In a hydraulic unit's oil tank, 582 mm from front to back inside, returning oil must not run straight to the pump's strainer, so a wall is needed across the tank 175 mm left of its middle. The return pipe brings 20 L/min and opens 42 mm further left, 77 mm above the floor, while the strainer and the only drain are at the right; the oil stands 294 mm deep when full and 240 mm at its lowest, and the floor meets the 4 mm tank walls in a 4 mm inside radius. Both sides must drain, and the left side is wiped out by an arm that reaches over this wall; 200 a year.

The wall only has to turn the flow, so it is a flat 4 mm sheet of S235, laser cut and welded into a tank of the same thickness.

It is 205 mm high. The return opens 128 mm below its top edge, so the oil must rise and slow down before it crosses. At the lowest level 35 mm of oil still stands above the edge. There 20 L/min passes 582 x 35 mm at 333 cm³/s / 204 cm² = 1.6 cm/s. A higher wall would narrow this passage and make the left side harder to reach. The arm that wipes there bears on the top edge, which would cut it if left sharp from the laser: both corners of that edge are rounded by 0.5 mm before the sheet is welded in.

Both lower corners are cut off by 30 x 30 mm. These openings let the left side empty toward the drain, and they clear the radius between floor and wall. Together they have about 9 cm², little beside the way over the top, so most of the oil still takes the long path.

The model, in FreeCAD:

```python
"""Baffle, drawn lying flat: y is the height above the tank's floor, z the thickness. Its lower corners are cut away, so that both sides drain; its top edge is rounded for the arm that reaches over it."""

import FreeCAD as App
import Part
from FreeCAD import Vector

SHELL_W = 590
WALL = 4
BAFFLE_H = 205
BAFFLE_NOTCH = 30
EDGE_R = 0.5  # on both corners of the top edge

w, n = SHELL_W / 2 - WALL, BAFFLE_NOTCH
points = [(-w + n, 0), (w - n, 0), (w, n), (w, BAFFLE_H), (-w, BAFFLE_H), (-w, n)]
outline = Part.makePolygon([Vector(u, v, 0) for u, v in points + points[:1]])
baffle = Part.Face(outline).extrude(Vector(0, 0, WALL))
top = [edge for edge in baffle.Edges if edge.Length > w and edge.CenterOfMass.y > BAFFLE_H - 0.01]
baffle = baffle.makeFillet(EDGE_R, top).Solids[0]

result = baffle
Part.show(result)
```
